Pale lines are to enliven the dark 0.8 mm veneer on the left side of a guitar, lying flush in it. That veneer must stay one piece. The side follows 25.5 mm straight from the tail's middle, then arcs of 97.5 mm (105 degrees), 320 mm reversed (22) and 76 mm (97), with 67 and 68 mm straights between. It reaches from 2.1 mm below the soundboard's face to the back, 94.5 mm below at the tail and 83 at the neck, where it butts on a tapering heel: 51 mm wide at 1 mm below the face, 8 mm wide at the back. The neck's half oval, 53 mm wide and 23 mm deep from the same level, overlaps the heel's top.

Inlays sit round the reversed arc's middle, 46 mm below the face: a 32 x 22 mm lozenge; round it, in a tail half and a neck half, a toothed border of 65 x 45, with four round notches of 2.2 mm radius spaced evenly along each outer edge; four panels, 39 x 12 across their flats, centred 23.8 mm along and 16.4 across; and four lozenges of 21 x 14.6, centred 47.6 mm along or 32.8 across. The lines frame them all. Twelve a year.

Dozens of loose lines would each have to be placed by hand, so I make the whole pattern one comb. It is laser-cut flat from 0.8 mm ivory-coloured acetate and bent warm round the side.

A line 1.3 mm high runs along the back's edge, and another follows the heel. From the back line rise 1.3 mm zigzags at 34 mm pitch, six toward the neck and seven toward the tail. At the waist a large diamond holds windows for the inlays, each with 0.1 mm for glue, and what remains between them is the framing lines. Short lines leave the diamond's flanks to carry the zigzag on.

Apart from the heel's, all slanted lines share one slope, 1.45 along to 1 across, so zigzags and diamond read as one figure. The zigzags stop at least 2.4 mm short of the front edge. There the dark veneer runs on unbroken and stays in one piece, while this piece is held together along the back.

The model, in CadQuery:

```python
"""Stringing left."""

import math
import cadquery as cq

RUNS = [(25.5, 97.5, 105), (67, 320, -22), (68, 76, 97)]  # half outline from the tail: straight, radius, turn
TAIL_DEPTH, NECK_DEPTH = 94.5, 83
INLAY, VENEER, GLUE = 1, 0.8, 0.1  # marquetry on the face, veneer on the box, glue line
ROPE_W = 6
LINE = 1
MIDDLE, CHEVRON_W, CHEVRON_PITCH, STEEP, STRINGING = 46, 21, 34, 1.45, 1.3
CHEVRONS = {1: 7, -1: 8}  # above and below the waist
LOZENGE, CENTRE_LOZENGE, BORDER = 11.9, 16, 32.5  # half lengths
TOOTH_R, TEETH = 2.2, 4
NECK_HALF = 26.5
NECK_DEEP = 23
HEEL_TIP = 4
HEEL = [(-INLAY, NECK_HALF - LINE), (-NECK_DEPTH, HEEL_TIP)]  # height, half width


def spot(s, inset=0):
    """The place s along the body's outline, so far inside it: its x runs on, its y points inward."""
    place = cq.Location()
    for straight, radius, turn in RUNS:
        along = min(s, straight)
        angle = min(math.degrees((s - along) / radius), abs(turn))
        centre = math.copysign(radius, turn)
        place = place * cq.Location((along, centre, 0), (0, 0, 1), math.copysign(angle, turn))
        place = place * cq.Location((0, -centre, 0))
        s -= along + radius * math.radians(angle)
    return place * cq.Location((s, inset, 0))


def position(place):
    return cq.Vector(*place.toTuple()[0])


LENGTHS = [length for straight, radius, turn in RUNS for length in (straight, radius * math.radians(abs(turn)))]
STOPS = [sum(LENGTHS[:k + 1]) for k in range(len(LENGTHS))]
WAIST = (STOPS[2] + STOPS[3]) / 2
SHOULDER = STOPS[-1]
FULL, BODY = SHOULDER + position(spot(SHOULDER)).x, position(spot(SHOULDER)).y
SLOPE = (TAIL_DEPTH - NECK_DEPTH) / BODY
BACK_FACE = cq.Plane(origin=(0, 0, -TAIL_DEPTH), xDir=(1, 0, 0), normal=(0, -SLOPE, 1))


def rim(sketch, inset, stops):
    """Draw on along a stretch of the outline, so far inside it."""
    for a, b in zip(stops, stops[1:]):
        first, middle, last = (position(spot(s, inset)) for s in (a, (a + b) / 2, b))
        if (first + last - middle * 2).Length < 1e-6:
            sketch = sketch.lineTo(last.x, last.y)
        else:
            sketch = sketch.threePointArc((middle.x, middle.y), (last.x, last.y))
    return sketch


def band(sketch, outer, inner, start=0, end=FULL):
    stops = [start, *[s for s in STOPS if start < s < end], end]
    first, turn = position(spot(start, outer)), position(spot(end, inner))
    sketch = rim(sketch.moveTo(first.x, first.y), outer, stops)
    return rim(sketch.lineTo(turn.x, turn.y), inner, stops[::-1]).close()


def plate(outline, thickness):
    """A flat piece about its middle plane, which serves either way up."""
    return outline.extrude(thickness / 2, both=True)


def polygon(*corners, grow):
    return cq.Workplane().polyline(corners).close().offset2D(grow, "intersection")


def lozenge(half, grow):
    return polygon((half, 0), (0, half / STEEP), (-half, 0), (0, -half / STEEP), grow=grow)


def on_side(along=0, across=0):
    """A place on the right side, from the middle of the waist: x toward the neck, y toward the face, z outward."""
    return spot(WAIST + along) * cq.Location((0, 0, across - MIDDLE), (1, 0, 0), 90)


def zigzag(corners):
    half = STRINGING / 2 / math.cos(math.atan(STEEP))
    sections = [
        cq.Wire.makePolygon(
            [position(on_side(along + a, across) * cq.Location((0, 0, z)))
             for a, z in ((-half, -6), (half, -6), (half, 6), (-half, 6))],
            close=True,
        )
        for along, across in corners
    ]
    return cq.Solid.makeLoft(sections, True)


def stringing_figure():
    """The ivory lines, as prisms through the veneer."""
    # They stop short of the front edge, so that the dark veneer's chevrons hang together
    front, through, peak = 2 * CHEVRON_W - LINE / 2, MIDDLE + ROPE_W, 5 * LOZENGE
    lines = [zigzag([(0, LINE - peak / STEEP), (0, -through)])]
    for way, count in CHEVRONS.items():
        for k in range(1, count):
            top = way * (peak + k * CHEVRON_PITCH)
            end = min(front, front + (SHOULDER - WAIST - top) / STEEP - LINE)
            lines.append(zigzag([(top - way * STEEP * (CHEVRON_W - abs(CHEVRON_W - abs(y))), y)
                                 for y in (end, CHEVRON_W, 0, -CHEVRON_W, -through)]))
        for hand, end in ((1, front), (-1, front - 3 * LINE)):  # those that leave the large diamond
            for root in (CHEVRON_W, 4 * LOZENGE / STEEP):
                lines.append(zigzag([(way * (peak + STEEP * (y - 2 * root)), hand * y)
                                     for y in (root - LINE / 2, end)]))
    diamond = plate(lozenge(peak, STRINGING / 2), 2 * CENTRE_LOZENGE)
    return [*lines, diamond.val().moved(on_side())]


def heel_figure(grow):
    """Neck and heel where they meet the sides, as a prism through the veneer."""
    (top, wide), (tip, narrow) = HEEL
    return (
        cq.Workplane("XZ", origin=(0, BODY, 0))
        .polyline([(-wide, top), (-narrow, tip), (narrow, tip), (wide, top)])
        .close()
        .offset2D(grow, "intersection")
        .extrude(ROPE_W, both=True)
        .moveTo(0, -INLAY)
        .ellipse(NECK_HALF + grow, NECK_DEEP + grow)
        .extrude(ROPE_W, both=True)
    )


def veneer():
    """It starts 2.1 mm below the soundboard's face and butts on the heel."""
    below = cq.Workplane(BACK_FACE).rect(3 * BODY, 3 * BODY).extrude(-TAIL_DEPTH)
    return (
        band(cq.Workplane(origin=(0, 0, -2 * INLAY - GLUE)), 0, VENEER, start=GLUE / 2)
        .extrude(-TAIL_DEPTH)
        .cut(below)
        .cut(heel_figure(2 * GLUE))
    )


def lozenge_border():
    """The window for half of the toothed border, with room for glue."""
    teeth = [k / (TEETH + 1) for k in range(1, TEETH + 1)]
    gaps = (
        cq.Workplane()
        .pushPoints([(BORDER * t, hand * BORDER * (1 - t) / STEEP) for t in teeth for hand in (1, -1)])
        .circle(TOOTH_R - GLUE)
        .extrude(ROPE_W, both=True)
    )
    other_half = (
        cq.Workplane()
        .box(2 * BORDER, 2 * BORDER, 2 * ROPE_W)
        .translate((STRINGING - GLUE - BORDER, 0, 0))
    )
    return (
        plate(lozenge(BORDER, GLUE), ROPE_W)
        .cut(plate(lozenge(CENTRE_LOZENGE, STRINGING), 2 * ROPE_W))
        .cut(gaps)
        .cut(other_half)
    )


def panel(hand):
    a, b = 2 * LOZENGE, LOZENGE
    corners = [(a, -b), (b, -a), (-a, b), (-b, a)]
    return polygon(*[(x, hand * y / STEEP) for x, y in corners], grow=-STRINGING / 2)


SMALL_LOZENGES = [(4 * LOZENGE * a, 4 * LOZENGE * b / STEEP) for a, b in ((1, 0), (0, 1), (-1, 0), (0, -1))]
PANELS = {hand: [(2 * LOZENGE * way, 2 * LOZENGE * way * hand / STEEP) for way in (1, -1)] for hand in (1, -1)}


def make_stringing_right():
    windows = [(on_side(*at), plate(lozenge(LOZENGE, -STRINGING / 2), ROPE_W)) for at in SMALL_LOZENGES]
    windows += [(on_side(*at), plate(panel(hand), ROPE_W)) for hand in PANELS for at in PANELS[hand]]
    windows += [(on_side() * cq.Location((0, 0, 0), (0, 0, 1), turn), lozenge_border()) for turn in (0, 180)]
    windows += [(on_side(), plate(lozenge(CENTRE_LOZENGE, GLUE), ROPE_W))]
    back_line = cq.Workplane(BACK_FACE).box(BODY, 3 * BODY, 2 * STRINGING)  # the line along the back's edge
    return (
        heel_figure(2 * GLUE + STRINGING)
        .union(cq.Workplane().newObject(stringing_figure()))
        .union(back_line)
        .intersect(veneer())
        .cut(cq.Workplane().newObject([window.val().moved(place) for place, window in windows]))
    )


piece = make_stringing_right()

result = piece.mirror("YZ")
```
